A stop that keeps a heavy rack on a driverless vehicle is locked by a toggle, and a pair of these links joins its lever to the stop's crank, one link on each side of both. The lever and crank are 20 mm thick and turn on pins of 16.94 mm diameter, 60 mm apart, which leave 8.75 mm of length on each side for a link and its running gap; fixed plates in the link's own plane come within 21 mm of the pins' axes. When a full rack strikes, the pair is pressed endways with 7.4 kN, and since the toggle locks only 4 mm past its dead centre, play at the pins matters; it works outdoors, and 160 links a year are needed.

Each link takes half the push, 3.7 kN in compression. I cut it from 8 mm S355 plate, which leaves 0.75 mm of the pin's length for running clearance. The bearing pressure in a hole is 3,700 / (17 × 8) = 27 MPa, and the 32 mm wide shank sees 14 MPa. At 60 mm long it is far too stocky to buckle.

The outline is a plain slot shape with 16 mm radius ends, which stay 5 mm clear of the fixed plates. It is symmetrical, so it can't be fitted the wrong way round.

Accuracy goes into the holes. They are cut small by laser, then reamed to 17 mm at 60 mm centres. That leaves 0.06 mm on the pins, little beside the 4 mm that locks the toggle. Zinc plating protects the link outdoors, and the holes must hold their size after it.

CAD program (OpenSCAD, mm):

```openscad
// Toggle link.

$fn = 96;

PAWL_PIN = 17;
PAWL_CHEEK_T = 8;
TOGGLE_LINK = 60;
TOGGLE_R = 16;

module at_pins() {
    for (x = [-1, 1] * TOGGLE_LINK / 2)
        translate([x, 0])
            children();
}

linear_extrude(height = PAWL_CHEEK_T)
    difference() {
        hull()
            at_pins() circle(r = TOGGLE_R);
        at_pins() circle(d = PAWL_PIN);
    }
```
